Each wheel arm of a tracked vehicle has a coil spring that is preloaded by a screw. Something must sit between screw and spring, and also carry the rubber buffer inside the spring.

Measure from the plane of the spring's end coil, positive into the spring.
- Spring: 54 mm outside, 38 inside.
- Buffer: foot 25 mm in diameter at +47, with an M6 stud 18 long.
- An M12 screw with a chamfered end comes along the axis from a post whose face is at −14. Its tip may reach +16.
- Seat, spring and buffer are slipped in sideways together, with the screw drawn back. After that only the screw holds the seat.
- At full travel spring and buffer press with 2900 N together.
- Expect mud, water and constant small movement.
- Twelve a year.

Only a screw tip supports this seat, so it must not tip over. I let the screw reach deep: a flat-bottomed pocket, 12.5 wide and 20 deep, puts the point of support 16 mm inside the spring's end. The pocket's wall keeps the seat in line.

The rest follows the spring's axis and is turned from 6061 bar. A rim of 54 x 4 carries the end coil and leaves 10 mm to the post for slipping it in. A 37 mm pilot, 5 high, centres the coil. A 25 mm stem, as wide as the buffer, rises to +47 with 6.5 mm of air to the coils. An M6 thread 20 deep takes the buffer's stud, and solid metal remains between it and the pocket.

The screw's tip bears on about 72 mm², so 2900 N gives 40 MPa, which the aluminium takes without a steel insert.

The part in CadQuery (millimetres):

```python
"""Jack seat. It goes in with its spring and carries the buffer. The jack screw then enters its pocket from behind the post.
z = 0 is the rim's back, 4 behind the plane of the spring's end coil, and +z runs into the spring."""

import cadquery as cq

POST = 30
POST_GAP = 112
SEAT_T = 4
SEAT_PILOT = (37, 5)
JACK_REACH = 10
JACK_POCKET = (12.5, 20)
ROAD_SPRING = dict(outer=54, fitted=POST_GAP - POST / 2 - JACK_REACH - SEAT_T)
BUFFER_D = 25
BUFFER_STUD = 18
BUFFER_FOOT = 36
PITCH = {2: 0.4, 2.5: 0.45, 3: 0.5, 4: 0.7, 5: 0.8, 6: 1, 8: 1.25, 10: 1.5, 12: 1.75, 16: 2}


def tapped(body, m, depth):
    """Blind threads, with the tap drill's run-out under them."""
    body = body.faces(">Z").workplane().hole(m, depth)
    return body.faces(">Z").workplane().hole(round(m - PITCH[m], 1), depth + 2.5 * PITCH[m])


def seat_rim():
    """The face that a road spring stands on, and the short pilot in its end coil."""
    pilot, height = SEAT_PILOT
    return (
        cq.Workplane("XY")
        .circle(ROAD_SPRING["outer"] / 2)
        .extrude(SEAT_T)
        .edges("%CIRCLE")
        .chamfer(0.5)
        .faces(">Z")
        .workplane()
        .circle(pilot / 2)
        .extrude(height)
        .faces(">Z")
        .edges()
        .chamfer(1.5)
    )


(pocket, depth), top = JACK_POCKET, SEAT_T + ROAD_SPRING["fitted"] - BUFFER_FOOT
seat = (
    seat_rim()
    .faces(">Z")
    .workplane()
    .circle(BUFFER_D / 2)
    .extrude(top - SEAT_T - SEAT_PILOT[1])
    .faces("|Z")
    .faces(">Z[-2]")
    .edges(cq.selectors.RadiusNthSelector(0))
    .fillet(2)
    .faces(">Z")
    .edges()
    .chamfer(0.5)
    .faces("<Z")
    .workplane()
    .hole(pocket, depth)
    .faces("<Z")
    .edges(cq.selectors.RadiusNthSelector(0))
    .chamfer(1.25)
)
seat = tapped(seat, 6, BUFFER_STUD + 2)

result = seat
```
